This cross member closes the foot of a glass lifter's upright column, between two posts 487.8 mm apart and 127 mm deep. Four hinge lugs are welded under it and up its back, at 79 and 141 mm either side of the middle. Together they pull down with up to 114 kN, of which each lug on the heavier side may take 32 kN, on a line 103.5 mm behind the member's centre. Four 10 mm hoses and two 10 mm cables drop through its middle in a rubber sleeve, in a bundle 44 mm wide. In front, at mid height, a door latch puts a 30 × 9 mm tongue through and turns it a quarter to grip. Twenty are needed a year, for outdoor use.

The lugs pull well behind the centre, so the sill is twisted as well as bent, and a closed section suits both. I use S355 box, 127 × 76.2 mm with a 6.35 mm wall, sawn to fit between the posts and as deep as they are.

Taken as resting freely on the posts, it sees 7.6 kN m in the middle. The hose way is cut there too, and leaves about 210 MPa beside it. Twist adds about 60 MPa of shear towards the ends.

The 50 mm hole goes through both walls and leaves 45 mm inside a 2.5 mm sleeve, just enough for the bundle. The latch's slot, 36 × 13 mm and upright, passes the front wall only, and the tongue grips behind that wall. Both openings are milled before welding.

CAD program (build123d, mm):

```python
"""Sill."""

from build123d import *

COL_X = 282
COL_DEEP = 127
COL_FOOT = 330
COL_R = 9
POST_W = 38.1
SILL_H = 76.2
CROSS_WALL = 6.35
ROOM_X = COL_X - POST_W
SILL_HOLE = 50
LATCH_Z = 368
LATCH_SLOT = (13, 36)


def box_section(w, h, wall, r, plane):
    with BuildSketch(plane) as sketch:
        RectangleRounded(w, h, r)
        RectangleRounded(w - 2 * wall, h - 2 * wall, r - wall, mode=Mode.SUBTRACT)
    return sketch.sketch


def holes(spots, d, plane=Plane.XY, depth=None):
    """Holes of the piece in hand: right through, or from the plane inward to depth."""
    with Locations(*[plane.location * Pos(*s) for s in spots]):
        Hole(d / 2, depth) if depth is None else Cylinder(d / 2, depth, align=(Align.CENTER, Align.CENTER, Align.MAX), mode=Mode.SUBTRACT)


with BuildPart() as tube:
    extrude(box_section(COL_DEEP, SILL_H, CROSS_WALL, COL_R, Plane.YZ), ROOM_X, both=True)
    holes([(0, 0)], SILL_HOLE)
    with BuildSketch(Plane.XZ.offset(COL_DEEP / 2)):
        with Locations((0, LATCH_Z - COL_FOOT - SILL_H / 2)):
            SlotOverall(LATCH_SLOT[1], LATCH_SLOT[0], rotation=90)
    extrude(amount=-2 * CROSS_WALL, mode=Mode.SUBTRACT)

result = tube.part
```
